Wanted: the wheel that takes the drive from a small motor in a servo gearbox, 50,000 a year. Measure heights from the gearbox deck.

The motor's pinion is 9 mm from our axis: 10 teeth, module 0.3, 20 degrees, shift +0.4, with teeth from -0.5 to 1.7 mm. The reduction is 5:1, with 0.03 mm of backlash, 0.01 of it already on the motor's pinion.

The wheel is pressed on the stump of its own pinion, 2.84 mm across, which comes in from above and has its shoulder at 1.3. Under the wheel is a fixed bush flange, 4 mm across, up to 0.3. Another gear turns above 1.7. A fixed plastic shoulder stands 7.95 mm from our axis. Stall torque is 0.022 N m and speed about 3,500 rpm, greased.

Height is short and the load is small, so this is a thin disc. Fifty teeth with a shift of -0.4 suit the given pinion and make the tip 15.4 mm across, 0.27 mm clear of the plastic shoulder.

It lies from 0.4 to 1.3 mm: 0.1 mm above the bush flange and 0.4 mm under the next gear. The tooth load is 0.022 / 0.0075 = 2.9 N. Over 0.9 x 0.3 mm that is 11 MPa before tooth form, so free-cutting brass is ample and steel would only cost machine time.

The 2.8 mm bore is reamed 0.04 mm smaller than the stump. Its upper edge has a chamfer of just 0.1 mm, because a larger one would use up grip in a 0.9 mm disc.

The part in CadQuery (millimetres):

```python
"""First wheel, on the Z axis. The gearbox deck is at z = 23.7, so 0.4 to 1.3 mm above it is z = 24.1 to 25."""

import math
import cadquery as cq


class Gear:
    def __init__(self, module, teeth, shift, backlash, z0, z1):
        self.module = module
        self.teeth = teeth
        self.shift = shift
        self.backlash = backlash
        self.z0 = z0
        self.z1 = z1


PRESSURE_ANGLE = 20
FIRST_WHEEL = Gear(0.3, 50, -0.4, 0.02, 24.1, 25)
FIRST_BORE = 2.8
EDGE = 0.1


def polar(radius, angle):
    return radius * math.cos(math.radians(angle)), radius * math.sin(math.radians(angle))


def pitch_radius(gear):
    return gear.module * gear.teeth / 2


def tip_radius(gear):
    return pitch_radius(gear) + gear.module * (1 + gear.shift)


def root_radius(gear):
    return pitch_radius(gear) - gear.module * (1.25 - gear.shift)


def tooth_gaps(gear):
    """The gaps between the involute teeth of a spur gear, with a tooth on +X, over the gear's height."""
    pressure = math.radians(PRESSURE_ANGLE)
    base, root, tip = pitch_radius(gear) * math.cos(pressure), root_radius(gear), tip_radius(gear)
    at_pitch = (math.pi / 2 - 2 * gear.shift * math.tan(pressure) + gear.backlash / gear.module) / gear.teeth

    def flank(radius, side):
        roll = math.acos(min(base / radius, 1))
        half_gap = at_pitch - (math.tan(pressure) - pressure) + (math.tan(roll) - roll)
        return polar(radius, side * math.degrees(half_gap))

    past = tip + 0.02
    middle = (base + tip) / 2
    gap = (
        cq.Workplane("XY", origin=(0, 0, gear.z0))
        .moveTo(*flank(root, -1))
        .lineTo(*flank(base, -1))
        .threePointArc(flank(middle, -1), flank(past, -1))
        .lineTo(tip + gear.module, 0)
        .lineTo(*flank(past, 1))
        .threePointArc(flank(middle, 1), flank(base, 1))
        .lineTo(*flank(root, 1))
        .threePointArc((root, 0), flank(root, -1))
        .close()
        .extrude(gear.z1 - gear.z0)
        .val()
    )
    return (
        cq.Workplane("XY")
        .polarArray(0, 180 / gear.teeth, 360, gear.teeth)
        .eachpoint(lambda loc: gap.moved(loc))
    )


gear = FIRST_WHEEL
bore = FIRST_BORE
lead_in = EDGE

wheel = (
    cq.Workplane("XY", origin=(0, 0, gear.z0))
    .circle(tip_radius(gear))
    .extrude(gear.z1 - gear.z0)
    .faces(">Z")
    .workplane()
    .cskHole(bore, bore + 2 * lead_in, 90)
    .cut(tooth_gaps(gear))
)

result = wheel
```
